- Trim for the front of a compressor cabinet: a plain raised field above the pressure gauge, with no screw heads in sight.
- It stands on the flat outer face of a 3 mm steel panel. Datum, in mm: middle of that panel's lower edge.
- The panel has three 4.5 holes, at (±180, 349) and (0, 287), and can be reached from behind.
- Room: the gauge's flange ends 250 up. The cabinet's cover has a rim that stands 13 proud of the panel; it leaves 423 between its sides and ends 413 up at the top. The cover is lifted straight up for service, past the mounted trim.
- Loads: its own weight, and truck bumps of 4 g.
- Indoors, 5 to 40 °C. Build 400 a year.

A flat plate would need spacers to stand off the panel, so the fascia is a shallow tray whose own edges rest on it. It is laser-cut from 1.5 mm DC01, and all four edges are bent back to a depth of 9. The edges also keep the large face from drumming or bowing.

The face is 416 x 149. That leaves 3.5 to the cover's rim on each side, so the cover lifts off without touching it, 3 below the top rim and 11 above the gauge. At 9 deep it stays 4 behind the front of the rim, which takes knocks first.

The bent edges stop 3 short of each corner. The four bends then don't run into each other, and no corner needs welding.

The face has no holes. Three M4 studs are welded to its back before powder coating, and take nuts behind the panel. They are 16 long, which leaves 16 - 7.5 - 3 = 5.5 behind the panel for washer and nut. With them the tray weighs about 0.8 kg, so a 4 g bump puts 0.8 x 9.81 x 4 = 31 N on the three studs together.

At the studs the face stands 7.5 clear of the panel, and an M4 nut at 1 N m pulls with about 1.2 kN. With plain studs that would dish the face by some 2 mm. So each stud has a shoulder, 8 across, that stops on the panel and takes the pull. It ends 0.2 short of the tray's edges: these seat first, and the face is drawn in by only about that much. The nuts can then be done up to 1 N m, on toothed lock washers. The studs are turned to order, 1200 a year.

CAD program (OpenSCAD, mm):

```openscad
// Fascia. A shallow tray with its face on z = 0, and its edges toward +z, where the panel is.
// The origin is the middle of the face, 335.5 above the panel's lower edge and 9 in front of the panel; y points up.

$fn = 96;

FASCIA_W = 416;
FASCIA_Z = [335, 484];  // heights from the floor, which is 74 below the panel's lower edge
FASCIA_DEPTH = 9;
FASCIA_T = 1.5;
FASCIA_STUDS = [[-180, 423], [0, 361], [180, 423]];  // x, and height from the floor
STUD_L = 16;
STUD_SHOULDER = 7.3;  // from the back of the face; 0.2 short of the edges, which seat first

t = FASCIA_T;
halves = [FASCIA_W / 2, (FASCIA_Z[1] - FASCIA_Z[0]) / 2];
eps = 0.01;

// An upright U, filled, with its bends of radius r about centres at +-x.
module filled_u(x, z, r, top) {
    hull() {
        for (side = [-1, 1])
            translate([side * x, z]) circle(r);
        translate([-x - r, z]) square([2 * (x + r), top - z]);
    }
}

// The section of a folded sheet, with inner bend radius r.
module folded(half, depth, t, r) {
    difference() {
        filled_u(half - r - t, r + t, r + t, depth);
        filled_u(half - r - t, r + t, r, depth + eps);
    }
}

// A weld stud M4, standing on z = 0. Its foot is a plain M4 stud's, and its shoulder stops on the panel.
module shouldered_stud() {
    translate([0, 0, -eps]) cylinder(d = 5.5, h = 1 + 2 * eps);
    translate([0, 0, 1]) cylinder(d = 8, h = STUD_SHOULDER - 1);
    cylinder(d = 4, h = STUD_L);
}

union() {
    // Face with the side flanges
    rotate([90, 0, 0])
        linear_extrude(height = 2 * (halves[1] - 2 * t), center = true)
            folded(halves[0], FASCIA_DEPTH, t, t);

    // Face with the top and bottom flanges
    rotate([90, 0, 90])
        linear_extrude(height = 2 * (halves[0] - 2 * t), center = true)
            folded(halves[1], FASCIA_DEPTH, t, t);

    // Studs on the back of the face
    for (at = FASCIA_STUDS)
        translate([at[0], at[1] - (FASCIA_Z[0] + FASCIA_Z[1]) / 2, t]) shouldered_stud();
}
```
